- Covers an access opening in a hollow cast robot arm, through which the cable harness is pulled during assembly and repair.
- Datum: the centre of the opening, which has round ends and is about 74 mm long and 32 mm wide.
- Two M4 threads lie on its long axis, 45 mm each side of the centre, in a machined pad.
- The pad is round-ended too, about 112 x 52 mm.
- A foam gasket, 2 mm thick when squeezed, lies between pad and cover.
- It must keep dust out and carries no load.
- Two per robot, 600 a year.

Two screws on the long axis are all the pad offers, so the cover itself must press the gasket between them. A flat 2 mm sheet of DC01 is stiff enough for soft foam over 90 mm.

I follow the pad's shape with a round-ended plate of 110 x 50 mm, 1 mm inside the pad's edge all round. It laps the opening by about 9 mm along the sides and 18 mm at the ends, where the 4.5 mm screw holes need the room. From each screw to the end there are 10 mm.

The shape is the same either way round, so it cannot be fitted wrongly. It is laser cut, tumbled because hands handle it, and painted.

The part in build123d (millimetres):

```python
"""Arm cover. Closes the opening through which the harness is pulled."""

from build123d import *

CLEAR = {3: 3.4, 4: 4.5, 5: 5.5, 6: 6.6, 8: 9, 10: 11, 16: 18}
SHEET = 2
COVER_L, COVER_W, COVER_SCREWS = 110, 50, [(-45, 0), (45, 0)]


def disc(d, plane=Plane.XY, spots=((0, 0),)):
    with BuildSketch(plane) as outline:
        with Locations(*spots):
            Circle(d / 2)
    return outline.sketch


def slot(length, width, plane=Plane.XY):
    with BuildSketch(plane) as outline:
        SlotOverall(length, width)
    return outline.sketch


def rounds(d, low, high, plane=Plane.XY, spots=((0, 0),), mode=Mode.ADD):
    return extrude(disc(d, plane.offset(low), spots), high - low, dir=plane.z_dir, mode=mode)


t = SHEET

with BuildPart() as cover:
    extrude(slot(COVER_L, COVER_W), t)
    rounds(CLEAR[4], 0, t, spots=COVER_SCREWS, mode=Mode.SUBTRACT)

result = cover.part
```
